- Swinging link at the shoulder of a sensing arm brace. It carries the upper-arm shell and ends the swing at 45° back and 90° forward.
- Datum: the hinge's axis, with y up the arm when it hangs straight.
- A brass bush, 13.04 mm across, is pressed in on the axis.
- The stop is a fixed steel dowel, 9 mm across, straight above the axis at 14 mm radius.
- The shell is doweled by 5.97 mm spigots, 3.5 mm long, at y -42 and y -56.
- A sensor's fork clips on between y -14 and y -21. It needs parallel sides 9 mm apart and hooks behind a 4 mm thickness.
- Each end of the swing must take 15 N m.
- Quantity: one a year.

The sensor's fork decides the hardest section: a neck of 9 x 4 mm. Its modulus is 4 x 9² / 6 = 54 mm³, so 15 N m would give at most 280 MPa. Common soft sheet would bend; aluminium 7075-T6 yields near 500 MPa. The link is laser-cut with its round holes undersize. Then the bush's hole is reamed to 13 mm, because its press fit has only 0.04 mm and a laser strays by about 0.1 mm, and the spigot holes are reamed to 6 mm.

The stop is part of the outline. The hub reaches out to 17 mm radius, and an arc 9.5 mm wide is cut into it along the dowel's path. What remains at the two ends are lugs that meet the dowel at -45° and 90°. Each takes 15 / 0.014 = 1,070 N, so both are backed with metal down to the neck: the -45° lug's flank slopes to it as a buttress, and the 90° lug's meets it almost square. Between the arc and the bush 2.75 mm are left.

No hole lies in the neck. Below it the link widens to 18 mm for the two shell screws, and the corners there are rounded by 1 mm.

The part in CadQuery (millimetres):

```python
"""Shoulder link."""

import math
import cadquery as cq

SHOULDER_RANGE = (-45, 90)
LINK_W = 18
LINK_T = 4
NECK_W = 9
NECK_ROOT = 12
SCREW_PITCH = 14
LINK_END = 7
SPIGOT_HOLE = 6
DOWN_REACH = 42
BUSH_D = 13
STOP_R = 14
STOP_D = 9
STOP_PLAY = 0.25
LUG_R = 17
LUG_ANGLE = 50


def polar(r, angle):
    return (r * math.cos(math.radians(angle)), r * math.sin(math.radians(angle)))


def arc_slot(r, width, start, end):
    """A round-ended slot along an arc about the origin, LINK_T deep."""
    inner, outer, middle = r - width / 2, r + width / 2, (start + end) / 2
    return (
        cq.Workplane("XY")
        .moveTo(*polar(inner, start))
        .threePointArc(polar(inner, middle), polar(inner, end))
        .tangentArcPoint(polar(outer, end), relative=False)
        .threePointArc(polar(outer, middle), polar(outer, start))
        .tangentArcPoint(polar(inner, start), relative=False)
        .close()
        .extrude(LINK_T)
    )


def lower_link(reach, swing):
    """Hub, neck and foot. The hub's two lugs meet the stop dowel at the ends of the swing; each is buttressed down to the neck."""
    first, last, slack = 90 + swing[0], 90 + swing[1], math.degrees(STOP_PLAY / STOP_R)
    end, start = -reach - SCREW_PITCH - LINK_END, -reach + 9
    flank = [(NECK_W / 2, -NECK_ROOT), (NECK_W / 2, start), (LINK_W / 2, start), (LINK_W / 2, end)]
    corners = cq.selectors.BoxSelector(
        (-LINK_W / 2 - 1, end - 1, -1), (LINK_W / 2 + 1, -NECK_ROOT + 1, LINK_T + 1)
    )
    return (
        cq.Workplane("XY")
        .moveTo(*polar(LUG_R, first - LUG_ANGLE))
        .threePointArc(polar(LUG_R, (first + last) / 2), polar(LUG_R, last + LUG_ANGLE))
        .polyline([(-x, y) for x, y in flank] + flank[::-1], includeCurrent=True)
        .close()
        .extrude(LINK_T)
        .edges("|Z")
        .edges(corners)
        .fillet(1)
        .cut(arc_slot(STOP_R, STOP_D + 2 * STOP_PLAY, first + slack, last - slack))
    )


reach = DOWN_REACH
swing = SHOULDER_RANGE

result = (
    lower_link(reach, swing)
    .faces(">Z")
    .workplane(origin=(0, 0, 0))
    .hole(BUSH_D)
    .faces(">Z")
    .workplane(origin=(0, 0, 0))
    .pushPoints([(0, -reach), (0, -reach - SCREW_PITCH)])
    .hole(SPIGOT_HOLE)
)
```
